This is the cylinder of a dummy hydraulic ram, 10,000 a year. On a model grab the ram holds a scoop wherever a finger leaves it. Measure down from the upper pin's axis.

The pin is 1.5 mm, between ears 1.9 mm apart. The column leaves 1.9 mm inboard of its axis, and more below. The rod is 1.5 x 16.6 mm from the centre of its eye, with a 0.3 mm chamfer at the tip. Its eye moves from 19.6 mm to 29.3 mm below the datum, and the lugs round it have a 1.7 mm radius. The rod should bottom at 19.6 mm, as the opening stop.

The drag, 1.4 N, comes from a soft liner, 2.4 mm outside and 1.5 mm long. It belongs near the mouth, always filled by the rod, and must not be dragged out. Trapped air must not act as a spring. Painted, indoors.

At the short end the lugs reach up to 17.9 mm, so the barrel can end at 17.1 mm. At the long end the rod's tip is 12.7 mm below the pin, which leaves 4.4 mm of rod inside, right through the liner.

The barrel is die-cast in zinc, lying in a two-plate die, and then drilled. The guide bore is 1.6 mm and ends 3.2 mm below the pin, where its drill point stops the rod. A 0.6 mm vent runs on into the pin hole, and air escapes through the pin's play.

The liner slips into a 2.4 mm seat. A cast bead round the mouth is then staked inward to a lip with a 1.9 mm opening: too small for the liner, with 0.2 mm to spare round the rod. A 4 mm collar leaves 0.8 mm of wall round the first 1.8 mm of the seat; round the rest, the 3.6 mm body leaves 0.6 mm, enough for a soft liner.

At the top is a flat tongue, 1.5 mm thick, with 0.2 mm on each side between the ears.

The part in FreeCAD (millimetres):

```python
"""Barrel."""

import math
import FreeCAD as App
import Part
from FreeCAD import Vector

SMALL_EDGE = 0.3
BLEND = 0.25  # at the tongue's root
DRILL_POINT = 118
LEAD_IN = 0.2  # 90 degree countersink where the pin goes in
PIN_HOLE = 1.55  # through the tongue
BARREL_D, BARREL_TOP, BARREL_L, BARREL_EDGE = 3.6, 2.4, 17.1, 0.5
COLLAR_D, COLLAR_L = 4, 1.8
TONGUE_R, TONGUE_T = 1.6, 1.5
BORE_D, BORE_END = 1.6, 3.2  # at the closing stop 4.4 of the rod is still in the barrel, and 1.7 in this bore
SEAT_D, SEAT_DEPTH = 2.4, 2.5  # takes the liner
MOUTH_D, MOUTH_T = 1.9, 0.35  # a lip, staked in over the liner from a cast bead
VENT_D = 0.6  # lets the air behind the rod out through the play of the barrel's pin


def slope(angle):
    return math.tan(math.radians(angle))


def tangent(point, centre, radius, side):
    """Where a line from the point touches the circle; side 1 lies anticlockwise from the point."""
    dx, dz = point.x - centre.x, point.z - centre.z
    a = math.atan2(dz, dx) + side * math.acos(radius / math.hypot(dx, dz))
    return centre + Vector(radius * math.cos(a), 0, radius * math.sin(a))


def lug_outline(root, root_half, tip, radius):
    """An upright lug in the XZ plane: root_half to each side of the root, round about the tip."""
    left, right = root - Vector(root_half, 0, 0), root + Vector(root_half, 0, 0)
    a, b = tangent(left, tip, radius, -1), tangent(right, tip, radius, 1)
    return Part.Face(Part.Wire([
        Part.LineSegment(a, left).toShape(),
        Part.LineSegment(left, right).toShape(),
        Part.LineSegment(right, b).toShape(),
        Part.Arc(b, tip + Vector(0, 0, radius), a).toShape(),
    ]))


def drill_way(z, d, depth):
    """What a twist drill takes out, upwards from z, to that depth at its full diameter."""
    point = Part.makeCone(d / 2, 0, d / 2 / slope(DRILL_POINT / 2), Vector(0, 0, z + depth))
    return Part.makeCylinder(d / 2, depth, Vector(0, 0, z)).fuse(point)


def cross_hole(half, d):
    """A hole along Y through what is 2 x half wide, with a lead-in at both ends."""
    ways = [Part.makeCylinder(d / 2, 2 * half + 2, Vector(0, -half - 1, 0), Vector(0, 1, 0))]
    for side in (-1, 1):
        # the cone runs on past the face and into the hole
        ways.append(Part.makeCone(d / 2 + 2 * LEAD_IN, d / 2 - LEAD_IN, 3 * LEAD_IN,
                                  Vector(0, side * (half + LEAD_IN), 0), Vector(0, -side, 0)))
    return ways


def barrel_holes():
    floor, lip = SEAT_DEPTH - BARREL_L, MOUTH_T - BARREL_L
    return [drill_way(lip, SEAT_D, floor - lip),
            Part.makeCylinder(MOUTH_D / 2, SEAT_DEPTH, Vector(0, 0, -BARREL_L)),
            drill_way(floor, BORE_D, -BORE_END - floor),
            *cross_hole(TONGUE_T / 2, PIN_HOLE),
            drill_way(-BORE_END, VENT_D, BORE_END)]


r, collar = BARREL_D / 2, COLLAR_D / 2
c45 = math.cos(math.radians(45))

# half section, with the rounded top edge
p1 = Vector(0, 0, -BARREL_TOP)
p2 = Vector(0, 0, -BARREL_L)
p3 = Vector(collar, 0, -BARREL_L)
p4 = Vector(collar, 0, COLLAR_L - BARREL_L)
p5 = Vector(r, 0, COLLAR_L + collar - r - BARREL_L)
p6 = Vector(r, 0, -BARREL_TOP - BARREL_EDGE)
p7 = Vector(r - BARREL_EDGE + BARREL_EDGE * c45, 0, -BARREL_TOP - BARREL_EDGE + BARREL_EDGE * c45)
p8 = Vector(r - BARREL_EDGE, 0, -BARREL_TOP)
section = Part.Face(Part.Wire([
    Part.LineSegment(p1, p2).toShape(),
    Part.LineSegment(p2, p3).toShape(),
    Part.LineSegment(p3, p4).toShape(),
    Part.LineSegment(p4, p5).toShape(),
    Part.LineSegment(p5, p6).toShape(),
    Part.Arc(p6, p7, p8).toShape(),
    Part.LineSegment(p8, p1).toShape(),
]))
barrel = section.revolve(Vector(0, 0, 0), Vector(0, 0, 1), 360)

outline = lug_outline(Vector(0, 0, -BARREL_TOP - 0.7), TONGUE_R - 0.05, Vector(0, 0, 0), TONGUE_R)
outline.translate(Vector(0, -TONGUE_T / 2, 0))
tongue = outline.extrude(Vector(0, TONGUE_T, 0))
# the edges of the broad faces, but for those at the root
rim = [e for e in tongue.Edges
       if abs(abs(e.CenterOfMass.y) - TONGUE_T / 2) < 1e-4 and e.CenterOfMass.z > -BARREL_TOP]
tongue = tongue.makeFillet(SMALL_EDGE, rim)

barrel = barrel.fuse(tongue)
# the inside corner round the tongue's root; the circle is where the barrel's top edge is rounded
root = [e for e in barrel.Edges
        if e.BoundBox.ZMin > -BARREL_TOP - 0.3 and e.BoundBox.ZMax < -BARREL_TOP + 0.1
        and not isinstance(e.Curve, Part.Circle)]
barrel = barrel.makeFillet(BLEND, root)

for way in barrel_holes():
    barrel = barrel.cut(way)

result = barrel
Part.show(result)
```
